- Planet wheel for the fast stage of a gearbox, three per unit, so 6,000 a year.
- Teeth: module 0.7, 20°, straight. Mates: a 24-tooth sun at 21 mm centres and a fixed ring of 96.
- Bearing: needle cage K 12 × 15 × 9 without rings, on an 11.99 mm hardened pin.
- Axial room: two cheeks 10 mm apart, 0.2 mm end play wanted.
- Each end carries a pressed-on bronze cup that runs on the cheek and retains the needles: 17.97 mm inside, 20 mm outside, floor 0.4 mm, 1.7 mm long overall.
- About 330 N on the pin, 660 in a stop, at 1,600 rpm for 15,000 hours in grease.
- Cost matters more than the last bit of accuracy.

Ten millimetres between the cheeks, less 0.2 of play and two cup floors of 0.4, leave 9.0 mm for the wheel. That is also the cage's nominal width, so the 15 mm race runs the full length.

The cups need something to grip, so each end has an 18 mm boss, 1.5 mm long, pressed by 0.03 mm. The cup's rim covers 1.3 of it and stays 0.2 clear of the teeth. This leaves 6 mm of tooth width, which is enough here: the flank on the sun sees about 700 MPa.

The steel is 16MnCr5, turned, hobbed with 36 teeth, case-hardened and superfinished. Race, bosses and end faces are ground afterwards, because needles and cups depend on them. Leaving the flanks unground saves money.

The part in build123d (millimetres):

```python
"""First planet."""

import math
from build123d import *

BREAK = 0.3  # small chamfers
END_PLAY = 0.2  # of the planet between the cheeks
MODULE, PRESSURE_ANGLE = 0.7, 20
PLANET_TEETH = 36
THINNING, RING_THINNING = 0.015, 0.025  # off every tooth: with the needles' play, 9 minutes of arc of backlash at the gearbox's output shaft (11 as hobbed), where 15 are allowed
PLANET_D = MODULE * (PLANET_TEETH + 2)
CUP_FLOOR = 0.4
BOSS_D = 18
BOSS_L = 1.5
FIRST_WINDOW = 10
FIRST_RACE_D = 15
FIRST_PLANET_W = FIRST_WINDOW - 2 * CUP_FLOOR - END_PLAY


def chamfered(corners):
    """Corners (diameter, z) of a turned outline; a third number cuts that corner off by so much."""
    points = []
    for k, (d, z, *size) in enumerate(corners):
        for d1, z1, *_ in (corners[k - 1], corners[(k + 1) % len(corners)]) if size else ():
            share = size[0] / math.hypot((d1 - d) / 2, z1 - z)
            points.append((d + (d1 - d) * share, z + (z1 - z) * share))
        if not size:
            points.append((d, z))
    return points


def half_section(*corners):
    """The sketch that is revolved into a turned piece."""
    with BuildSketch(Plane.XZ) as sketch:
        with BuildLine():
            Polyline([(d / 2, z) for d, z in chamfered(corners)], close=True)
        make_face()
    return sketch.sketch


def gap_side(teeth, inner=False):
    """One side of a tooth gap that lies on +x: the involute from its mouth inward, then the middle of its round root."""
    pitch, angle, way = MODULE * teeth / 2, math.radians(PRESSURE_ANGLE), 1 if inner else -1
    thinning, points = RING_THINNING if inner else THINNING, []
    for depth in (-1.2, -0.6, 0, 0.5, 1):
        radius = pitch + way * depth * MODULE
        roll = math.acos(min(pitch * math.cos(angle) / radius, 1))
        half = (math.pi * MODULE / 2 + thinning) / (2 * pitch) + way * (math.tan(angle) - angle - math.tan(roll) + roll)
        points.append((radius * math.cos(half), radius * math.sin(half)))
    return points, (pitch + way * 1.25 * MODULE, 0)


def tooth_gaps(teeth, z, inner=False):
    """The sketch of all gaps of a wheel that has a tooth on +x."""
    flank, root = gap_side(teeth, inner)
    other = [(x, -y) for x, y in flank]
    with BuildSketch() as gap:
        with BuildLine():
            Spline(flank)
            ThreePointArc(flank[-1], root, other[-1])
            Spline(other)
            Line(other[0], flank[0])
        make_face()
    return Sketch([Pos(0, 0, z) * Rot(0, 0, 360 * (k + 0.5) / teeth) * gap.face() for k in range(teeth)])


def planet(width, *half):
    """Both ends are alike: half is the outline of one, from the bore to the tips. The ground bore is the needles' outer race."""
    with BuildPart() as gear:
        revolve(half_section(*half, *[(d, width - z, *size) for d, z, *size in reversed(half)]), Axis.Z)
        extrude(tooth_gaps(PLANET_TEETH, 0), width, dir=(0, 0, 1), mode=Mode.SUBTRACT)
    return gear.part


result = planet(FIRST_PLANET_W, (FIRST_RACE_D, 0, BREAK), (BOSS_D, 0, BREAK), (BOSS_D, BOSS_L), (PLANET_D, BOSS_L, BREAK))
```
